Base of the battery and payload tray under a drone. Datum: middle of its upper face, y toward the nose.

- Four Ø6 posts with M3 threads end on the upper face at (±57.5, ±52).
- Two rails, 8 mm wide and 150 mm long, lie on it with outer faces at x ±54.4 and M2.5 threads at (±51.6, ±70).
- A thumb screw's head, Ø12 × 2.5, turns against each rail's outer face at y = 0, its centre 4 mm above the tray.
- The payload hangs underneath on M3 screws at (±22.5, ±22.5) or (±22.5, ±45).
- A battery plate and its straps slide 2.8 mm above, so nothing may stand up there.

The payload weighs 3 kg and the battery 2 kg; a landing triples both. 500 a year, outdoors.

A flat plate serves every neighbour here, so I rout it from 3 mm phenolic laminate: light, insulating under the battery, and shaped without tooling.

The plate is 109 × 150 mm, as wide and long as the rails need. Small ears at y ±52 reach out to the posts. Thumb screw heads of 6 mm radius, centred 4 mm up, dip 2 mm below the upper face, so each edge has a notch 14 mm long for them. The payload's holes are countersunk from above, which keeps their heads below the battery straps.

An 18 × 100 mm slot in the middle saves mass. At its ends it leaves two cross strips 25 mm wide, in line with the posts. In a landing the payload pulls 88 N, so the strips bend with 44 × 35 = 1,540 N mm. Over a section modulus of 50 × 3² / 6 = 75 mm³ that is 21 MPa. The battery's rails lie close to the posts and add less than 5 MPa.

The part in build123d (millimetres):

```python
"""Tray base. Its lower face lies on z = 0 here, so the datum on its upper face is at z = 3."""

from functools import cache
from build123d import *

CLEAR_M25 = 2.7
CLEAR_M3 = 3.2
POST_AT = (57.5, 52)
POST_D = 6
TRAY, TRAY_T = (109, 150), 3
RAIL_W = 8
RAIL_X = TRAY[0] / 2 - 0.1 - RAIL_W
RAIL_SCREW_X = 5.2
RAIL_SCREW_Y = 70
LOCK_HEAD = (12, 2.5)
PAYLOAD_HOLES, PAYLOAD_SINK = [(22.5, 22.5), (22.5, 45)], 6.8  # for ISO 10642 M3, flush under the battery's straps


def four(*points):
    """The points and their mirror images in both axes."""
    return [(sx * x, sy * y) for x, y in points for sx, sy in ((1, 1), (-1, 1), (-1, -1), (1, -1))]


RAIL_SCREWS = four((RAIL_X + RAIL_SCREW_X, RAIL_SCREW_Y))


@cache
def make_tray_base():
    with BuildPart() as base:
        with BuildSketch() as plan:
            Rectangle(*TRAY)
            with Locations((0, POST_AT[1]), (0, -POST_AT[1])):
                SlotCenterToCenter(2 * POST_AT[0], POST_D + 2)
            fillet([v for v in plan.vertices() if abs(abs(v.X) - TRAY[0] / 2) < 0.01], 2)
            with Locations((TRAY[0] / 2 + 1, 0), (-TRAY[0] / 2 - 1, 0)):  # room for the lock screws' heads
                RectangleRounded(4, LOCK_HEAD[0] + 2, 1.5, mode=Mode.SUBTRACT)
            with Locations(*four(POST_AT)):
                Circle(CLEAR_M3 / 2, mode=Mode.SUBTRACT)
            with Locations(*RAIL_SCREWS):
                Circle(CLEAR_M25 / 2, mode=Mode.SUBTRACT)
            RectangleRounded(18, 100, 8, mode=Mode.SUBTRACT)
            with Locations((19, 0), (-19, 0)):
                SlotOverall(12, 5, rotation=90, mode=Mode.SUBTRACT)
        extrude(amount=TRAY_T)
        with Locations(*[(x, y, TRAY_T) for x, y in four(*PAYLOAD_HOLES)]):
            CounterSinkHole(CLEAR_M3 / 2, PAYLOAD_SINK / 2, TRAY_T, 90)
    return base.part


result = make_tray_base()
```
